A tailgate has a steel plate below and an open frame above. Three uprights of 20 mm square tube run up its load side. This part ties neighbouring uprights together.
- The uprights' centres are 337 mm apart.
- It is used at two heights: 14 mm above the plate's lower edge, where the plate lies against the uprights' rear faces, and 491 mm above that edge, in the open frame.
- Shifting cargo pushes on its middle with 400 N.
- It may stand out past the uprights by 5 mm at most on the load side, and not at all toward the plate.
- The gate is lifted by hand, so weight counts.
- 2,400 a year.

One part should serve both heights, so it has to be flush with the uprights on both faces. Square tube of 20 x 20 x 2 is: low down it lies against the plate, and in the open frame nothing stands out for cargo to catch on.

The gap between the uprights is 337 - 20 = 317 mm, and that is the length. Both ends are sawn square and butt against flat faces, where they are welded.

With 400 N at mid-span the moment is 32 N m, or 44 MPa in S235. A solid bar would be stronger than anyone needs and weigh nearly three times as much on a gate that is lifted by hand.

The model, in FreeCAD:

```python
"""Gate bar."""

import FreeCAD as App
import Part
from FreeCAD import Vector

BAR = 20
WALL = 2
GATE_POST_X = 337
LENGTH = GATE_POST_X - BAR


def rounded_bar(size, radius):
    """A square bar along X, with its long edges rounded."""
    bar = Part.makeBox(LENGTH, size, size, Vector(0, -size / 2, -size / 2))
    long_edges = [e for e in bar.Edges if e.BoundBox.XLength > LENGTH / 2]
    return bar.makeFillet(radius, long_edges)


outside = rounded_bar(BAR, 1.5 * WALL)
inside = rounded_bar(BAR - 2 * WALL, 0.5 * WALL)

result = outside.cut(inside)
Part.show(result)
```
